Background: the foot is the lower housing of a suction pool cleaner. Water rises through it to a valve, and the sealing disc turns on it. Heights are from the floor; x runs forward from the vertical axis.
- Valve housing above, cemented: joint level at 50 mm, from x = -35 falling rearward at 47°. Two lips, 53 mm over their outsides, run from x = 36 back to x = -42 and reach 3.5 mm down.
- The valve's wedge, 48.4 mm wide, must pass out downward.
- Soft disc: hole 107, hub 4.5 thick, resting at height 12 and turning freely.
- Soft pad: recess 107.5 from height 7 to 9.3, closing to 105.1 above; four water tunnels 10 high, 22 wide at height 4.5 and narrowing upward by 20° a side, with 2 mm walls, cross it at the front, the rear and both sides. With the gap under its sole they let water in through some 1300 mm².
- A frame inside the passage catches outward at height 24.7, x = -8 to 4, and must fit one way only.
- Side covers slide in from the front on rails 3 wide and 2.4 deep, 29.1 to 32.1 from the middle, ending at x = -30 with a 1.2 barb outward. A flange of the valve housing, 2.65 above the joint, keeps them down. The covers' inner ends lean, 38.4 from the middle at height 21 and 36.9 at 49, and need backing.
- Water must also enter at each side, with at least half left for the pad.
- Sun, chlorine; 50,000 a year.

Nearly every face here belongs to a neighbour, so the work is to fit them round one clear passage. The throat is 49 mm wide at its narrowest and lets the 48.4 mm wedge through.

The neck is 105 mm, 1 mm clear of the disc all round. A shelf of 120 mm diameter at height 17.8 leaves the hub 17.8 - 12 - 4.5 = 1.3 mm of play. A bead 1.2 mm proud at the neck's lower end holds the pad, and four notches let its tunnels through. The soft disc goes on first and stretches 0.4 mm to pass the bead.

Each side port is about 29 × 19 mm. The two open about 1100 mm² against the pad's 1300, which by area leaves the pad 1300 / 2400 = 54%. Each port's sill, at height 24.6 on the inside, is also the catch for the inner frame, and a rib up the throat's front keys that frame.

Grooves open to the front take the rails, each with a notch for the barb. ASA suits sun and solvent cement. It is moulded in one piece; the mould opens to both sides, with one slide from above and one from below.

CAD program (FreeCAD, mm):

```python
"""Foot, with Z = 0 on the floor.
Two tubes rise rearward from the valve body above it: s runs up them, and t square to them, forward and up, both from AXIS_Z.
The flapper is the valve's wedge, the baffle the frame in the throat, and the wings are the side covers."""

import FreeCAD as App
import Part
from FreeCAD import Vector
from math import cos, radians, sin, sqrt, tan

XZ = App.Placement(Vector(), App.Rotation(Vector(1, 0, 0), 90))
YZ = App.Placement(Vector(), App.Rotation(Vector(1, 1, 1), 120))

LEAN, AXIS_Z = 43, 42                       # the tubes' mid-line: its angle, and its height over the foot's centre
TUBES = App.Placement(Vector(0, 0, AXIS_Z), App.Rotation(Vector(0, 1, 0), LEAN - 90))
SOLE = TUBES.inverse()                      # the floor, as seen from the tubes
WALL, DRAFT, PLAY = 3, 0.6, 0.2
CEMENT = 0.1                                # the gap that solvent cement fills
CHAMBER_Y = 27.5
RIB_T = 2.6
SEAM_Z, SEAM_S = 50, 31                     # the seam with the valve body: level in front, square to the tubes behind
LIP_Y, LIP_DEEP, LIP_FRONT, LIP_REAR = 26.5, 3.5, 36, -28   # the chamber's side walls run on into the foot, from this x back to this t
FLANGE_T = 2.5
FLANGE_Y = 36
FLANGE_R = 56
NECK_D, THROAT_R, SHELF_Z, SHELF_R, WAIST_Z = 105, 50, 17.8, 60, 44
SIDE_PORT = (-12, 16, 25, 43)               # x from, to, z from, to; small enough to leave half the flow to the sole
FOOT_RIBS = (-36, -25, 29)                  # the wing's root bears on the outer two; the middle one borders its window
RAIL_X, RAIL_Y, RAIL_DEEP = (-30, 41), (29.1, 32.1), 2.4        # under each wing's tongue; it runs in a groove of the foot
RAIL_BARB, RAIL_BARB_L = 1.2, 10            # on the outer side of the rail's rear end; its back slopes at 45 degrees
PAD_D = 146
PAD_SOLE = 7
PAD_H = 12
RUNNER_H = 4.5
TUNNELS, TUNNEL_W, TUNNEL_H, TUNNEL_FLANK = 4, 22, 10, 20       # pebbles, seeds and stalks pass through the tunnels
FOOT_BEAD = 1.2
FOOT_BEAD_H = 2.3
BAFFLE_KEY_W, BAFFLE_KEY_H = 3, 2.3
WING_ROOT = 36.6
WING_TIP = 205
WING_LEAN = 1.8
WING_EDGE = [(WING_ROOT, 21), (58, 21), (100, 16), (148, 13), (170, 23), (200, 27), (WING_TIP + 1, 60)]


def moved(shape, place):
    return shape.transformed(place.toMatrix())


def turned(points):
    """A profile of (radius, height) revolved about Z."""
    return moved(outline(points), XZ).revolve(Vector(0, 0, 0), Vector(0, 0, 1), 360)


def outline(points, z=0):
    corners = [Vector(x, y, z) for x, y in points]
    return Part.Face(Part.makePolygon(corners + corners[:1]))


def rounded(x0, x1, y0, y1, radius, z=0):
    """A rectangle with rounded corners."""
    centres = [(x1 - radius, y1 - radius), (x0 + radius, y1 - radius), (x0 + radius, y0 + radius), (x1 - radius, y0 + radius)]
    arcs = [Part.makeCircle(radius, Vector(x, y, z), Vector(0, 0, 1), 90 * i, 90 * i + 90) for i, (x, y) in enumerate(centres)]
    edges = []
    for arc, following in zip(arcs, arcs[1:] + arcs[:1]):
        edges += [arc, Part.makeLine(arc.Vertexes[-1].Point, following.Vertexes[0].Point)]
    return Part.Face(Part.Wire(edges))


def across(face, reach, plane=XZ):
    """A profile drawn out to both sides of its plane."""
    return moved(face.translated(Vector(0, 0, -reach)).extrude(Vector(0, 0, 2 * reach)), plane)


def block(x, y, z):
    return Part.makeBox(x[1] - x[0], y[1] - y[0], z[1] - z[0], Vector(x[0], y[0], z[0]))


def lofted(faces):
    return Part.makeLoft([face.OuterWire for face in faces], True, True)


def slope(length, angle=DRAFT):
    return length * tan(radians(angle))


def shelf():
    """A flat rib that thins toward both sides, where the mould opens."""
    reach = SHELF_R + 1
    edge = WALL / 2 - slope(reach)
    lens = outline([(-reach, -edge), (0, -WALL / 2), (reach, -edge), (reach, edge), (0, WALL / 2), (-reach, edge)])
    disc = Part.makeCylinder(SHELF_R, 2 * WALL, Vector(0, 0, -WALL))
    return disc.common(across(lens, 300, YZ)).translated(Vector(0, 0, SHELF_Z + WALL / 2))


def seam(lift, front=90, rear=-70):
    """The seam between body and foot in the tubes' X-Z plane, moved toward the body by lift: front, corner, rear."""
    z, s = SEAM_Z + lift - AXIS_Z, SEAM_S + lift
    at = lambda x: (x * sin(radians(LEAN)) + z * cos(radians(LEAN)), z * sin(radians(LEAN)) - x * cos(radians(LEAN)))
    return [at(front), at((z * sin(radians(LEAN)) - s) / cos(radians(LEAN))), (rear, s)]


def under_seam(lift=0):
    front, corner, rear = seam(lift, 200, -150)
    return across(outline([front, corner, rear, (rear[0], front[1])]), 100)


def seam_lip(play=0):
    """The room of the two lips under the seam, or with play their rebates in the foot; they set the foot sideways and lengthwise"""
    y, deep = LIP_Y + play, LIP_DEEP + play
    section = outline([(-y, 1), (-y, 0), (0.15 - y, 0.5 - deep), (0.5 - y, -deep), (y - 0.5, -deep), (y - 0.15, 0.5 - deep), (y, 0), (y, 1)])
    lip = across(section, 100, YZ)
    lips = moved(lip.translated(Vector(0, 0, SEAM_Z)), SOLE).fuse(lip.translated(Vector(0, 0, SEAM_S))).removeSplitter()
    lips = lips.common(under_seam(0.5))
    lips = lips.common(moved(block((-100, LIP_FRONT + play), (-50, 50), (0, 100)), SOLE))
    rear = outline([(LIP_REAR - play, SEAM_S), (LIP_REAR - play + 1, SEAM_S - 10), (LIP_REAR, -100), (100, -100), (100, 50), (LIP_REAR - play, 50)])
    return lips.common(across(rear, 50)).removeSplitter()


def flange(lift):
    """One of the two flanges along the seam, between which the wings clip."""
    def section(y):
        inset = slope(abs(y))
        low = seam(lift + inset, rear=-49 + inset)
        high = seam(lift + FLANGE_T - inset, rear=-49 + inset)
        return outline(low + high[::-1], y)
    x = sqrt(FLANGE_R ** 2 - FLANGE_Y ** 2)
    right, left = Vector(x, -FLANGE_Y, 0), Vector(x, FLANGE_Y, 0)
    front = Part.Arc(right, Vector(FLANGE_R, 0, 0), left).toShape()
    sides = Part.makePolygon([left, Vector(-80, FLANGE_Y, 0), Vector(-80, -FLANGE_Y, 0), right])
    plan = Part.Face(Part.Wire([front] + sides.Edges))
    return moved(lofted([section(y) for y in (-40, 0, 40)]), XZ).common(across(plan, 80, SOLE))


def throat(z, inset):
    r, y = THROAT_R - inset, CHAMBER_Y - inset
    x = sqrt(r ** 2 - y ** 2)
    a, b, c, d = Vector(x, -y, z), Vector(x, y, z), Vector(-x, y, z), Vector(-x, -y, z)
    return Part.Face(Part.Wire([
        Part.Arc(a, Vector(r, 0, z), b).toShape(),
        Part.makeLine(b, c),
        Part.Arc(c, Vector(-r, 0, z), d).toShape(),
        Part.makeLine(d, a),
    ]))


def baffle_key():
    """A rib up the front of the throat, for which the baffle fits one way only"""
    x, y = THROAT_R - WALL - BAFFLE_KEY_H, BAFFLE_KEY_W / 2
    section = lambda z, grow: outline([(x - grow, -y - grow), (THROAT_R, -y - grow), (THROAT_R, y + grow), (x - grow, y + grow)], z)
    return lofted([section(SHELF_Z, 0), section(WAIST_Z, 0.25), section(SEAM_Z + 1, -0.5)])


def foot_room():
    """The way up through the foot, wide enough to pass the flapper."""
    bore = NECK_D / 2 - WALL
    room = Part.makeCone(bore + 0.3, bore, SHELF_Z - PAD_SOLE, Vector(0, 0, PAD_SOLE))
    room = room.fuse(lofted([throat(SHELF_Z, WALL - 0.3), throat(WAIST_Z, WALL), throat(SEAM_Z + 0.1, WALL - 0.1)]))
    return room.removeSplitter().cut(baffle_key())


def rail_grooves():
    """Open to the front, from where the wings slide in; a notch at the rear end takes the rail's barb."""
    (y0, y1), z = RAIL_Y, SEAM_Z - RAIL_DEEP - PLAY
    start, catch, deep = RAIL_X[0] + 2, RAIL_X[0] + RAIL_BARB_L + 0.3, RAIL_BARB + 0.15

    def notch(height, grow):
        low, high, back = y1 - grow, y1 + deep + grow, catch + y1 + grow * sqrt(2)
        return outline([(start - grow, low), (back - low, low), (back - high, high), (start - grow, high)], height)

    section = outline([(y0 - 0.15, z), (y1 + 0.15, z), (y1 + 0.25, SEAM_Z + 1), (y0 - 0.25, SEAM_Z + 1)], RAIL_X[0] - 0.3)
    groove = moved(section, YZ).extrude(Vector(FLANGE_R - 6 - RAIL_X[0], 0, 0))
    groove = groove.fuse(lofted([notch(z, 0), notch(SEAM_Z + 1, slope(SEAM_Z + 1 - z, 1))])).removeSplitter()
    return [groove, groove.mirror(Vector(0, 0, 0), Vector(0, 1, 0))]


def root_y(z):
    """The face of the wing's root, which leans out toward its lower edge."""
    low, high = WING_EDGE[0][1], WING_EDGE[-1][1]
    return WING_ROOT + WING_LEAN - (WING_LEAN + 0.3) * (z - low) / (high - low)


def foot_rib(x):
    """A rib on each side of the throat, whose edge follows the wing's root."""
    def section(z):
        y, edge = root_y(z) - 0.15, RIB_T / 2 - slope(FLANGE_Y)
        end = [(x + edge, y), (x - edge, y)]
        side = [(x + RIB_T / 2, 0), *end, (x - RIB_T / 2, 0)]
        return outline(side + [(u, -v) for u, v in end[::-1]], z)
    return lofted([section(SHELF_Z + 1), section(SEAM_Z - 1)])


def tunnels(grow=0, floor=-1):
    """The pad's four tunnels; grown, their walls, and the notches for them in the foot's neck."""
    half = lambda z: TUNNEL_W / 2 + grow / cos(radians(TUNNEL_FLANK)) - slope(z - RUNNER_H, TUNNEL_FLANK)
    roof = TUNNEL_H + grow
    way = across(outline([(-half(floor), floor), (half(floor), floor), (half(roof), roof), (-half(roof), roof)]), PAD_D / 2 + 1, YZ)
    ways = [way.rotated(Vector(0, 0, 0), Vector(0, 0, 1), i * 360 / TUNNELS) for i in range(TUNNELS // 2)]
    return ways[0].multiFuse(ways[1:]).removeSplitter()


def make_foot():
    """The lower body: neck for disc and pad, throat, a suction port under each wing."""
    r = NECK_D / 2
    x0, x1, z0, z1 = SIDE_PORT
    foot = turned([(0, PAD_SOLE), (r - 0.2, PAD_SOLE), (r + FOOT_BEAD, PAD_SOLE + 1.5), (r + FOOT_BEAD, PAD_SOLE + FOOT_BEAD_H), (r, PAD_SOLE + FOOT_BEAD_H),
                   (r, SHELF_Z + 1), (0, SHELF_Z + 1)])
    # The flange is deeper under the wings' grooves
    y, z = RAIL_Y[1] + RAIL_BARB + 2.2, SEAM_Z - RAIL_DEEP - 2.2
    trough = outline([(-y, SEAM_Z - 1), (-y, z + 0.2), (0, z - 0.2), (y, z + 0.2), (y, SEAM_Z - 1)], RAIL_X[0] - 2.4)
    for part in [
        shelf(),
        throat(SHELF_Z + 1, 0).extrude(Vector(0, 0, SEAM_Z - SHELF_Z)),
        moved(flange(-FLANGE_T + 0.4), TUBES),
        moved(trough, YZ).extrude(Vector(RAIL_X[1] - RAIL_X[0] + 2.4, 0, 0)),
        *[foot_rib(x) for x in FOOT_RIBS],
    ]:
        foot = foot.fuse(part).removeSplitter()
    foot = foot.common(moved(under_seam(), TUBES)).removeSplitter()
    foot = foot.cut([foot_room(), moved(seam_lip(CEMENT), TUBES), *rail_grooves(), tunnels(PAD_H - TUNNEL_H + 0.1)]).removeSplitter()

    def port(reach):
        grow = slope(abs(reach), 1)
        return rounded(x0 - grow, x1 + grow, z0 - grow, z1 + grow, 3 + grow, reach)

    return foot.cut(moved(lofted([port(-40), port(0), port(40)]), XZ)).removeSplitter()


result = make_foot()
Part.show(result)
```
